Each of a survey drone's two electric motors needs a housing that carries it ahead of the wing and fairs it in, 60 a year. Forward from the wing's leading edge on the motor's axis, there are two plywood ribs 1.5 mm thick and 20 mm high, 20 mm to either side and ending 18 mm forward; a motor plate 5 mm thick, its back at 23 mm, with four arms at 45 degrees to the vertical, 55.8 mm across their round ends, which have M2.5 threads, and room between the arms for air and leads; a motor 50 mm across in front of it; and a turning spinner 62 mm across from 99 mm on. The wing there has a 545 mm chord, a 12% section with 2% camber, and a nose cut open 44 mm wide and 12 mm deep for the ribs, the leads and the air; the motor group of 0.36 kg, centred 68 mm forward, sees 15 g in a landing, pulls with about 58 N, needs cooling air, and sends its leads aft along the top.

This piece has to be a fairing, a motor mount and an air duct at once, and its rear edge must fit a curved wing. Printed PA12 does that in one piece, without a mould, and is then painted.

The tube is 62 mm across, to match the spinner, and ends 1 mm behind it. Its wall is 0.8 mm. In a landing, 53 N about 68 mm ahead of the leading edge makes 3.6 N m, only 1.5 MPa in the tube.

Inside, a thicker seat of 56 mm bore takes the motor plate from the front, against a 1.4 mm shoulder. Four recessed radial holes hold its screws. A ring behind it has slots for the two ribs. Seat and ring are open over 42 degrees on top for the leads.

A bead stiffens the mouth. Its 57.2 mm bore still lets the plate pass. Air enters through a 24 x 10 mm slot under the chin. The tail narrows and runs out on the wing's back at a lip 0.7 mm high.

The model, in CadQuery:

```python
"""Nacelle. Bonded over the leading edge and onto the two bearer ribs.
Y runs aft along the motor's axis, from a point 44 mm behind the leading edge; Z is up."""

import math
import cadquery as cq

PLATE_T = 1.5
NYLON_WALL = 0.8
GLUE = 0.1  # bond line
PLAY = 0.2  # of a tab in its slot
HALF_SPAN = 2102
WING_KINK = 2036
WING_ROOT, WING_AT_KINK, WING_TIP = (-45, 503), (148, 398), (285, 389)  # leading and trailing edge
WING_THICKNESS, WING_CAMBER = 0.12, 0.02
NACELLE_X, BEARER_X, BEARER_H = 537, 20, 20
AILERON_Y = 355
NACELLE_R, NACELLE_WALL, NACELLE_FRONT, NACELLE_TAPER, NACELLE_END_R = 31, NYLON_WALL, -142, (20, 80), 18
NACELLE_LIP = (48, 0.7)  # where it runs out on the wing's back: wide, high
NACELLE_RING_Y, NACELLE_RING_R, NACELLE_RIM = -62, 17, (2.4, 4)  # the bearers' ring; the bead inside its mouth: thick, long
FIREWALL_Y = -67
FIREWALL_T = 5
FIREWALL_SEAT, FIREWALL_SHOULDER = 3, 1.4  # the nacelle's wall there, and its step
LEAD_GAP = 42
MOTOR_Y = FIREWALL_Y - FIREWALL_T


def steps(a, b, count):
    return [a + (b - a) * k / count for k in range(count + 1)]


def blend(a, b, t):
    return tuple(p + (q - p) * t for p, q in zip(a, b))


def wing_edges(x):
    if x > WING_KINK:
        return blend(WING_AT_KINK, WING_TIP, (x - WING_KINK) / (HALF_SPAN - WING_KINK))
    t = x / WING_KINK
    return blend(WING_ROOT, WING_AT_KINK, t ** 4)[0], blend(WING_ROOT, WING_AT_KINK, t ** 3)[1]


def height(x, y, side):
    """From the chord plane to the outside: NACA four-digit thickness on a parabolic mean line. Side 0 leaves the camber out."""
    lead, trail = wing_edges(x)
    u = min(max((y - lead) / (trail - lead), 0), 1)
    half = 5 * WING_THICKNESS * (0.2969 * math.sqrt(u) - 0.126 * u - 0.3516 * u ** 2 + 0.2843 * u ** 3 - 0.1036 * u ** 4)
    return (trail - lead) * (half + side * 4 * WING_CAMBER * u * (1 - u))


def rise(x, y, side):
    return math.atan2(height(x, y, side) - height(x, y - 0.01, side), 0.01)


def room(x, y, side, inset):
    return height(x, y, side) - inset / math.cos(rise(x, y, side))


def foil(x, side, inset, end):
    """Points (y, z) on one side of the section at x, from the leading edge aft to `end`."""
    lead = wing_edges(x)[0]
    points = [(lead + inset, 0)]
    for turn in steps(0, math.pi / 2, 14)[1:-1]:
        y = lead + (end - lead) * (1 - math.cos(turn))
        a = rise(x, y, side)
        points.append((y + inset * math.sin(a), side * (height(x, y, side) - inset * math.cos(a))))
    return [*points, (end, side * room(x, end, side, inset))]


FAR = 200

FIREWALL_SCREW_Y, SPOT_R = FIREWALL_Y - FIREWALL_T / 2, NACELLE_R - 1.5
ARM_ANGLES = (45, 135, 225, 315)

bore, seat, (taper, end) = NACELLE_R - NACELLE_WALL, NACELLE_R - FIREWALL_SEAT, NACELLE_TAPER
upper, lower = (foil(NACELLE_X - NACELLE_R, side, -1.5 * GLUE, AILERON_Y) for side in (1, -1))
wing = (
    cq.Workplane("YZ")
    .spline(upper, parameters=list(range(len(upper))))
    .lineTo(*lower[-1])
    .spline(lower[::-1], parameters=list(range(len(lower))))
    .close()
    .extrude(FAR, both=True)
)
lip = [(x, max(y for y in steps(WING_ROOT[0] + 2, taper, 900) if room(NACELLE_X - NACELLE_R, y, 1, -NACELLE_LIP[1]) < math.sqrt(NACELLE_R ** 2 - x ** 2)))
       for x in steps(-NACELLE_LIP[0] / 2, NACELLE_LIP[0] / 2, 8)]
wing_back = (
    cq.Workplane("XY")
    .spline(lip, parameters=list(range(len(lip))))
    .lineTo(lip[-1][0], end)
    .lineTo(lip[0][0], end)
    .close()
    .extrude(NACELLE_R + 1)
)

# the tail's arc leaves the straight wall tangentially; its middle lies this far in and aft
tail_turn = 2 * math.atan2(NACELLE_R - NACELLE_END_R, end - taper)
tail_r = (end - taper) / math.sin(tail_turn)
tail_in, tail_aft = tail_r * (1 - math.cos(tail_turn / 2)), tail_r * math.sin(tail_turn / 2)

shell = (
    cq.Workplane("XY")
    .moveTo(NACELLE_R, NACELLE_FRONT)
    .lineTo(NACELLE_R, taper)
    .threePointArc((NACELLE_R - tail_in, taper + tail_aft), (NACELLE_END_R, end))
    .lineTo(NACELLE_END_R - NACELLE_WALL, end)
    .threePointArc((bore - tail_in, taper + tail_aft), (bore, taper))
    .lineTo(bore, NACELLE_FRONT + NACELLE_RIM[1])
    .lineTo(NACELLE_R - NACELLE_RIM[0], NACELLE_FRONT + NACELLE_RIM[1])
    .lineTo(NACELLE_R - NACELLE_RIM[0], NACELLE_FRONT)
    .close()
    .revolve(360, (0, 0, 0), (0, 1, 0))
)

# the firewall's seat and the bearers' ring, open on top for the motor's leads
seat_ring = (
    cq.Workplane("XY")
    .polyline([
        (bore + 0.5, MOTOR_Y - 5),
        (seat, MOTOR_Y - 1),
        (seat, FIREWALL_Y),
        (seat - FIREWALL_SHOULDER, FIREWALL_Y),
        (seat - FIREWALL_SHOULDER, NACELLE_RING_Y),
        (NACELLE_RING_R, NACELLE_RING_Y),
        (NACELLE_RING_R, NACELLE_RING_Y + 3),
        (bore + 0.5, NACELLE_RING_Y + 3),
    ])
    .close()
    .revolve(360 - LEAD_GAP, (0, 0, 0), (0, 1, 0))
    .rotate((0, 0, 0), (0, 1, 0), LEAD_GAP / 2 - 90)
)

bearer_slots = (
    cq.Workplane("XY")
    .pushPoints([(-BEARER_X, NACELLE_RING_Y + 1.5), (BEARER_X, NACELLE_RING_Y + 1.5)])
    .box(PLATE_T + PLAY, 5, BEARER_H + PLAY)
)

# cooling air enters under the chin
air_inlet = (
    cq.Workplane("XY", origin=(0, NACELLE_FRONT + 9, -NACELLE_R))
    .slot2D(24, 10)
    .extrude(8)
)

nacelle = shell.union(seat_ring).cut(wing).cut(wing_back).cut(bearer_slots).cut(air_inlet)

screw_hole = (
    cq.Workplane("XY", origin=(0, FIREWALL_SCREW_Y, seat - 1))
    .circle(2.8 / 2)
    .extrude(NACELLE_R - seat + 1)
    .union(
        cq.Workplane("XY", origin=(0, FIREWALL_SCREW_Y, SPOT_R))
        .circle(5.2 / 2)
        .extrude(NACELLE_R + 1 - SPOT_R)
    )
)
for angle in ARM_ANGLES:
    nacelle = nacelle.cut(screw_hole.rotate((0, 0, 0), (0, 1, 0), angle))

result = nacelle
```
